On each side of a spraying drone two legs, 18 mm tubes 94 mm apart, lean inward together at 24.5 degrees. The brace joins them and carries one side of the removable tank. The datum is the plane through both legs' axes.

The tank's rail has a tongue 100 mm long and 7.45 mm thick, square to the legs. At both ends it thins by 2 mm above and below over the last 6 mm. It slides in from the rear, and its tip ends 14.2 mm inside the datum plane. In the middle of the tip is a 6 mm hole for a ball-catch pin of 5 mm and 20 mm grip, pushed in from outside. The customer must find that hole without looking. Each leg has a 2.6 mm hole in its inner side to fix the brace's height.

Liquid and battery weigh 103 N, shared by the two sides. Mud and chemicals are normal. 600 a year; one part should serve both sides.

The customer pushes the tank in blind, so the slot has to guide and stop it. It is 8 mm high and flares by 2 mm above and below over its last 6 mm. At the front a 4 mm wall shuts it. When the tongue meets that wall, the pin's holes are in line.

A boss in the middle brings the metal to 19.5 mm, so that the pin's ball snaps out just behind the slot's floor, while its tip stands in the tongue's hole.

Each leg passes through an 18.05 mm bore, 16 mm long, with a slit and an M3 pinch screw. The fillet at the ear's root would stand 0.4 mm high under the edge of the screw's 5.5 mm head. So each ear has a 6 mm spot face round the screw's hole on its outer side, 0.05 mm below the ear's flat, and the head seats flat. Friction alone could creep under 52 N and vibration. So an M4 thread in the slot's floor, behind each leg, takes a dog-point screw that enters the leg's hole. The passing tongue then covers it.

The shape is the same above and below its middle, so turned over it fits the other side with the mouth still to the rear. It is milled from 6061-T6 and anodised.

The part in OpenSCAD (millimetres):

```openscad
// Brace.

$fn = 96;

BOTH = [1, -1];
M3 = 3;
M3_CLEAR = 3.4;
M4 = 4;
SLIT = 1.5;
LEG_Y = 47;
EAR_W = 8;
EAR_L = 6;
EAR_SCREW = 2.5;
EAR_SEAT_D = 6;  // the spot face under the pinch screw's head
EAR_SEAT = 0.05;  // and its depth in the ear
LEG_D = 18;
FIT = 0.05;
BARREL_D = 23;
BRACE_H = 16;
BRACE_IN = -22;
BRACE_BACK = -8;
BRACE_BOSS = 6.5;
BRACE_BOSS_W = 14;
BRACE_R = 3.2;
SLOT_FLARE = 2;
SLOT_FLARE_L = 6;
SLOT_END_R = 2;
STOP_WALL = 4;
LEAD_IN = 0.5;
SLOT_H = 8;
SLOT_FLOOR = -13;
LOCK_D = 5;
LOCK_PLAY = 0.15;
RAIL_L = 100;
EAR_X = BARREL_D / 2 + EAR_SCREW;
eps = 0.01;

// A round bar along x.
module bar_x(from, to, d) {
    translate([from, 0, 0]) rotate([0, 90, 0]) cylinder(h = to - from, d = d);
}

// A round bar along y.
module bar_y(from, to, d) {
    translate([0, from, 0]) rotate([-90, 0, 0]) cylinder(h = to - from, d = d);
}

module pinch_hole(x, grip = M3_CLEAR) {
    translate([x, 0, 0]) {
        bar_y(-EAR_W, EAR_W, grip);
        bar_y(0, EAR_W, M3_CLEAR);
    }
}

// The chamfer at the mouth of a bore that runs up from z = 0.
module lead_in(d) {
    translate([0, 0, -eps])
        cylinder(h = LEAD_IN + 2 * eps, r1 = d / 2 + LEAD_IN + eps, r2 = d / 2 - eps);
}

// The plate that holds the rail, with its two rear corners rounded.
module back_plate() {
    front = RAIL_L / 2;
    rear = -RAIL_L / 2 - STOP_WALL;
    hull() {
        for (y = [rear + BRACE_R, front - BRACE_R])
            translate([BRACE_IN + BRACE_R, y]) circle(BRACE_R);
        translate([BRACE_IN + BRACE_R, rear])
            square([BRACE_BACK - BRACE_IN - BRACE_R, front - rear]);
    }
}

module brace_outline() {
    offset(r = -BRACE_R) offset(delta = BRACE_R) {
        for (side = BOTH) {
            translate([0, side * LEG_Y]) {
                circle(d = BARREL_D);
                translate([0, side * (BARREL_D / 2 + EAR_L) / 2])
                    square([EAR_W, BARREL_D / 2 + EAR_L], center = true);
            }
        }
        back_plate();
        translate([BRACE_IN, -BRACE_BOSS_W / 2])
            square([BRACE_BOSS - BRACE_IN, BRACE_BOSS_W]);
    }
}

// Flared at the rear, where the rail comes in, and shut at the front, where it stops with the lock pin's holes in line.
module brace_slot() {
    mouth = RAIL_L / 2;
    half = SLOT_H / 2;
    r = SLOT_END_R + 0.2;
    hull() {
        for (side = BOTH)
            translate([-mouth + r, side * (half - r)]) circle(r);
        translate([0, -half]) square([mouth - SLOT_FLARE_L, SLOT_H]);
    }
    polygon([
        [0, -half],
        [mouth - SLOT_FLARE_L, -half],
        [mouth, -half - SLOT_FLARE],
        [mouth + 6, -half - SLOT_FLARE],
        [mouth + 6, half + SLOT_FLARE],
        [mouth, half + SLOT_FLARE],
        [mouth - SLOT_FLARE_L, half],
        [0, half]
    ]);
}

// The leg's bore, the slit and the pinch screw's hole, with the ear along x.
module ear_cuts() {
    cylinder(h = 2 * BRACE_H, d = LEG_D + FIT, center = true);
    translate([0, -SLIT / 2, -BRACE_H]) cube([30, SLIT, 2 * BRACE_H]);
    for (turn = [0, 180])
        rotate([turn, 0, 0]) translate([0, 0, -BRACE_H / 2]) lead_in(LEG_D + FIT);
    pinch_hole(EAR_X, M3);
    translate([EAR_X, 0, 0])
        bar_y(EAR_W / 2 - EAR_SEAT, EAR_W, EAR_SEAT_D);  // it clears the fillet at the ear's root
}

difference() {
    linear_extrude(BRACE_H, center = true) brace_outline();

    for (side = BOTH)
        translate([0, side * LEG_Y, 0])
            rotate([0, 0, side * 90])
                rotate([90 + side * 90, 0, 0])  // their screws go in from outside
                    ear_cuts();

    translate([BRACE_IN - eps, 0, 0])
        rotate([90, 0, 90])
            linear_extrude(SLOT_FLOOR - BRACE_IN + eps) brace_slot();

    bar_x(SLOT_FLOOR - eps, BRACE_BOSS + eps, LOCK_D + LOCK_PLAY);
    for (side = BOTH)
        translate([0, side * LEG_Y, 0]) bar_x(SLOT_FLOOR - eps, 0, M4);
}
```
